A microscope's right eyepiece swings on this arm, past a similar left arm, for eye spacings of 48 to 75 mm; both eyepieces sit 41 mm from the hinge. From the hinge axis and the inner face of the lid that carries the eyepiece, the lid has M2 clearance holes at (55.5, ±14.5); its prism spans x = -9 to 50, 18 mm wide and deep; a 16.97 mm hinge bush presses a wave washer toward the left arm with 150 N, from 21.6 mm depth; a 1 mm hinge washer starts at 32.5 mm, with the left arm's 32 mm knuckle below it and a 3 mm pin standing 1.5 mm out of the washer at 12.3 mm radius, straight across the hinge from the left eyepiece, which lies on this arm's +y side; and the head's cover lies at 70 mm. Fingers push with 10 N, a 25 N hand on the eyepiece puts 2.5 N m on the hinge, 70% ethanol is wiped on, and 2,000 are needed a year.

Two arms share one hinge, so each gets half its height. This arm's knuckle stops at 32.5 mm, while its outer part runs on to 66 mm, 4 mm short of the head's cover. A rounded shoulder keeps it clear of the left arm at 48 mm.

It is a hollow A380 die casting, open toward the lid, with side walls of about 2.5 mm. At 2,000 a year the die pays for itself, and hub and screw posts come with it.

The hub is bored to 17 mm over 10 mm, so 2.5 N m gives about 2,500 / 10 = 250 N at each end. It ends at 22.5 mm, which leaves the wave washer 0.9 mm.

Spacings of 48 and 75 mm put each arm at 35.8 and 66.2 degrees, a relative swing of 61 degrees. A curved slot in the knuckle's face, 3.5 mm wide and 1.8 mm deep, stops the pin at both ends.

Four shallow grooves across the outer end give fingers a hold. They cross the die's pull and need a slide. With an end wall of 2.5 mm like the sides, the groove nearest the lid would leave only 0.9 mm where the end rounds into the sides, too thin to count on in this casting. So the end wall is 3.5 mm thick, with its inside and rounded corners 1 mm further in, which leaves 1.9 mm there; the prism stops at x = 50 and leaves room.

The part in CadQuery (millimetres):

```python
"""Right arm, drawn upside down: z = 0 is the lid's inner face, and z rises with the depth below it."""

from math import acos, asin, cos, degrees, radians, sin, tan
import cadquery as cq

ARM_H = 66
ARM_R = 41
ARM_HALF = 21.5
KNUCKLE_R = 16
EYES_MIN, EYES_MAX = 48, 75
HINGE_L = 10
SIDES = (-1, 1)


def slope(angle):
    return tan(radians(angle))


def polar(radius, angle):
    return (radius * cos(radians(angle)), radius * sin(radians(angle)))


def bosses(points, d, tip, root, draft=1.5):
    """Upright cones, d across at the tip and growing toward the root."""
    height = root - tip
    cone = cq.Solid.makeCone(d / 2, d / 2 + height * slope(draft), height)
    return cq.Workplane(origin=(0, 0, tip)).pushPoints(points).eachpoint(lambda loc: cone.moved(loc), True)


SPREAD_MIN, SPREAD_MAX = (degrees(asin(eyes / 2 / ARM_R)) for eyes in (EYES_MIN, EYES_MAX))
KNUCKLE_H, ARM_WALL, ARM_STEP, STOP_R = ARM_H / 2 - 0.5, 2.5, 22, 12.3
CAP_SCREWS = [(ARM_R + 14.5, s * 14.5) for s in SIDES]
LID_SCREWS = CAP_SCREWS + [(15, s * 14) for s in SIDES]


def arm_section(w=0):
    tangent = degrees(acos((KNUCKLE_R - ARM_HALF) / ARM_R))
    x, y = polar(KNUCKLE_R - w, tangent)
    half, end = ARM_HALF - w, ARM_R + ARM_HALF - 1.4 * w  # thicker end wall, for the finger grooves
    corner = 16 - w
    return (
        cq.Workplane("XY")
        .moveTo(x, -y)
        .lineTo(ARM_R, -half)
        .lineTo(end - corner, -half)
        .tangentArcPoint((end, corner - half), relative=False)
        .lineTo(end, half - corner)
        .tangentArcPoint((end - corner, half), relative=False)
        .lineTo(ARM_R, half)
        .lineTo(x, y)
        .threePointArc((w - KNUCKLE_R, 0), (x, -y))
        .close()
    )


def arm_body(w):
    body = arm_section(w).extrude(ARM_H - 1.2 * w, taper=0.6 + w / 4)
    x, y = ARM_STEP + w, ARM_HALF + 3 - w
    step = (
        cq.Sketch()
        .polygon([(-30, -30), (11 + w, -30), (x, -4), (x, y), (60, y), (60, 30), (-30, 30), (-30, -30)])
        .vertices(cq.selectors.NearestToPointSelector((x, -4, 0)))
        .fillet(8)
        .reset()
        .vertices(cq.selectors.NearestToPointSelector((x, y, 0)))
        .fillet(24 - w)
        .reset()
    )
    start = KNUCKLE_H - 1.2 * w
    # room for the other arm's knuckle
    room = cq.Workplane("XY", origin=(0, 0, start)).placeSketch(step).extrude(ARM_H + 1 - start, taper=-1 - w / 3)
    return body.cut(room)


cavity = arm_body(ARM_WALL).cut(bosses(LID_SCREWS, 5, 0, ARM_H, 1.2))
arm = arm_body(0).cut(cavity)
arm = arm.union(bosses([(0, 0)], 21.4, KNUCKLE_H - HINGE_L, KNUCKLE_H - 1, 1.8))  # hub of the hinge

# finger grooves
groove = (
    cq.Workplane("XZ")
    .moveTo(48, 0)
    .circle(8)
    .revolve(120, (0, 0, 0), (0, 1, 0))
    .rotate((0, 0, 0), (0, 0, 1), -60)
)
for z in (15, 27, 39, 51):
    arm = arm.cut(groove.translate((ARM_R + ARM_HALF - 41.3, 0, z)))

# limits the eye spacing
first, last = 181 + 2 * SPREAD_MIN, 179 + 2 * SPREAD_MAX
middle = (first + last) / 2
outer, inner = STOP_R + 3.5 / 2, STOP_R - 3.5 / 2
stop = (
    cq.Workplane("XY", origin=(0, 0, KNUCKLE_H))
    .moveTo(*polar(outer, first))
    .threePointArc(polar(outer, middle), polar(outer, last))
    .tangentArcPoint(polar(inner, last), relative=False)
    .threePointArc(polar(inner, middle), polar(inner, first))
    .tangentArcPoint(polar(outer, first), relative=False)
    .close()
    .extrude(-1.8)
)
arm = arm.cut(stop)

# reamed hinge bore, 17 across
arm = arm.cut(cq.Workplane("XY", origin=(0, 0, KNUCKLE_H)).circle(17 / 2).extrude(-(HINGE_L + 1.5)))

# M2 threads, 6 deep, for the cap screws
thread = (
    cq.Workplane("XZ")
    .polyline([(0, -1), (1, -1), (1, 6), (0.8, 6), (0.8, 7.2), (0, 7.68)])
    .close()
    .revolve(360, (0, 0, 0), (0, 1, 0))
)
for x, y in CAP_SCREWS:
    arm = arm.cut(thread.translate((x, y, 0)))

result = arm
```
